At each end of a humidity-sensing band a loose pin connects the band to a lever. It's the same pin at both ends, so 100,000 a year.

The lever is a channel with two parallel cheeks of 0.46 mm sheet, 6.5 mm over their outer faces. Each cheek has an open slot 2.05 mm wide with a round end, and the band's pull, 3.6 N at most, draws the pin into it. The band is 4.5 mm wide, loops round the pin between the cheeks, and is made to fit a diameter of 2.3 mm. The assembler passes the pin through the loop first and then hooks it into the lever sideways, in gloves. After that it must not slip out lengthwise, even if the band goes slack for a time. Outside the cheeks there is 1.5 mm free on both sides.

Nothing but the pin's own shape can keep it in place lengthwise, so it gets two necks. They are 1.9 mm in diameter and drop into the 2.05 mm slots, while the full 2.3 mm on either side can't pass through. Each neck is 0.8 mm wide for a 0.46 mm cheek, which leaves room to find the slots by hand.

The pin is 8.5 mm long: 1 mm stands out beyond each cheek for the fingers to hold, and both ends are chamfered to slip through the film without nicking it.

Strength isn't an issue. With 3.6 N spread over the band's width, bending at the middle is about 3 MPa. Brass wire is therefore enough and suits the volume: one blow cuts and points the pin, and the two necks are rolled, so no metal is turned away.

The model, in OpenSCAD:

```openscad
// Band pin.

$fn = 96;

POINT = 0.2;
PIN_D = 2.3;
PIN_END = 1;
NECK_D = 1.9;
NECK_W = 0.8;
SHEET = 0.46;
LEVER_H = 6.5;
eps = 0.01;

module groove(root_d, z, width) {
    translate([0, 0, z])
        difference() {
            cylinder(r = root_d, h = width);
            translate([0, 0, -eps])
                cylinder(d = root_d, h = width + 2 * eps);
        }
}

module pin_blank() {
    r = PIN_D / 2;
    length = LEVER_H + 2 * PIN_END;
    translate([0, 0, -PIN_END])
        rotate_extrude()
            polygon([
                [0, 0],
                [r - POINT, 0],
                [r, POINT],
                [r, length - POINT],
                [r - POINT, length],
                [0, length]
            ]);
}

difference() {
    pin_blank();
    for (z = [SHEET / 2, LEVER_H - SHEET / 2])
        groove(NECK_D, z - NECK_W / 2, NECK_W);
}
```
